A vacuum exhaust pipe for furnaces turns back on itself. This part carries the gas from its short port through the first 90 degrees.

- Datum: the centre of the port end. The other end's centre lies 139.7 mm on along the port's axis and 165.1 mm to the side, and faces sideways.
- Port end: enters a flange socket 101.9 mm across and 5.5 mm deep, and bottoms on a lip of 97.4 mm bore.
- Other end: meets a 304L tube of 101.6 mm outside and 97.4 mm bore, edge to edge, for a fully penetrated weld. A line-up clamp needs 30 mm of straight there.
- Full vacuum inside; collapse pressure at least 4 bar.
- 330 Nm of bending at the port end.
- Up to 150 °C; ammonia, silane residues, powder and washing.
- 150 a year.

Both ends call for the same round section, so one piece of tube, 101.6 by 2.1, can make the whole turn without a weld. It is 304L, to match the tube it is welded to.

The wall stretches least at the largest radius. The socket needs 5.5 of straight and the clamp 30, which leaves about 134 for the bend. I take 133.35, with straights of 6.35 and 31.75.

At 1.3 diameters the bend is tight. The tube is annealed and draw-bent over a ball mandrel, with a wiper die against wrinkles and boost to feed metal in. Both ends are bent long, as grips, and sawn back square; the port end is then sized round.

The back of the bend thins to about 2.1 x 133.35/184.15 = 1.5. A round tube of that wall throughout would collapse at about 14 bar; ovality lowers that, so it is to be tested. Bending is the closer limit: 330 Nm gives 21 MPa in straight tube and about 115 MPa once the bend ovalises, so the first piece needs a load test.

The part in FreeCAD (millimetres):

```python
"""Elbow. The origin is the centre of the bend; the port end's centre lies at (133.35, -6.35, 0), and the port's axis runs into the part toward +y."""

import FreeCAD as App
import Part
from FreeCAD import Vector

IN = 25.4

TUBE_D = 101.6
WALL = 2.1
BORE = TUBE_D - 2 * WALL
BEND_R = 5.25 * IN  # bending thins the outer wall to about 1.5; drawn even and round
BEND_ANGLE = 90
SHORT_LEG = 0.25 * IN  # straight end, sized round, longer than the socket is deep
TANGENT = 1.25 * IN  # straight on each side of the one butt weld, for the line-up clamp
leg = SHORT_LEG

origin = Vector(0, 0, 0)
z_axis = Vector(0, 0, 1)


def disc(diameter):
    """Round face across the tube where the bend starts."""
    circle = Part.makeCircle(diameter / 2, Vector(BEND_R, 0, 0), Vector(0, 1, 0))
    return Part.Face(Part.Wire(circle))


section = disc(TUBE_D).cut(disc(BORE)).Faces[0]

lead = section.extrude(Vector(0, -leg, 0))
bend = section.revolve(origin, z_axis, BEND_ANGLE)
tail = section.extrude(Vector(0, TANGENT, 0)).rotated(origin, z_axis, BEND_ANGLE)

tube = bend.multiFuse([lead, tail]).removeSplitter()

result = tube
Part.show(result)
```
